A mine robot carries its battery and electronics in a flameproof box, and this part closes the box's whole left flank. Measured in mm from the box's front (x) and underside (z), the floor's outer surface runs through (0, 44), (0, 0), (318, 0), (373, 44) and (444, 44), with bend radii of 11, 11 and 6 at the three middle corners. The roof's underside lies at z = 247, end frames fill x = 0 to 16 and 444 to 460 above z = 44, ribs meet the flank at x = 118 to 123 and 333 to 338, and a partition at 225 to 231. Every outer joint must be gas-tight, and the flank must stay elastic at 1 MPa inside; 120 are needed a year.

The flank is flat and its outline follows the floor's bends, so it is one laser-cut plate, welded in and painted with the box. Ribs, partition and frames leave bays of 102 to 106 mm. Taken as a long clamped strip, the widest bay sees 0.5 × 1 × (106/t)². With 4 mm that is 351 MPa, right at the 355 MPa yield of S355. With 5 mm it is 225 MPa, so the plate is 5 mm thick.

The plate covers the floor's edge down to its outer surface, radii included, which gives the weld a continuous corner to follow. At the top it stops at 247 mm, under the roof. At the ends it stops against the frames, and reaches forward to x = 0 only below the front one. It has no holes, so there is no further flame path to control. The outer edges are chamfered by 0.5 mm.

CAD program (CadQuery, mm):

```python
"""Box side. x = 0 lies 90 mm behind the box's front, y is the height over its underside, and z points outward from the plate's inner face."""

import cadquery as cq

BOX_X = (-90, 370)
BOX_H = 252
BOX_WALL = 5
ROOF_T = 5
BOX_STEP, BOX_RAMP, BOX_BEND = 44, (228, 283), 6
FRAME_T = 16
BOX_IN = (BOX_X[0] + FRAME_T, BOX_X[1] - FRAME_T)
EDGE_BREAK = 0.5

FLOOR_PATH = [(BOX_X[0], BOX_STEP), (BOX_X[0], 0), (BOX_RAMP[0], 0), (BOX_RAMP[1], BOX_STEP), (BOX_IN[1], BOX_STEP)]
BOX_CEILING = BOX_H - ROOF_T

top, outer = BOX_CEILING, BOX_BEND + BOX_WALL
side = (
    cq.Workplane("XY")
    .polyline(FLOOR_PATH + [(BOX_IN[1], top), (BOX_IN[0], top), (BOX_IN[0], BOX_STEP)])
    .close()
    .extrude(BOX_WALL)
)
side = side.edges("|Z").edges("<Y").fillet(outer)
side = (
    side.edges("|Z")
    .edges(cq.selectors.NearestToPointSelector((*FLOOR_PATH[3], BOX_WALL / 2)))
    .fillet(BOX_BEND)
)
side = side.faces(">Z").edges().chamfer(EDGE_BREAK)

result = side
```
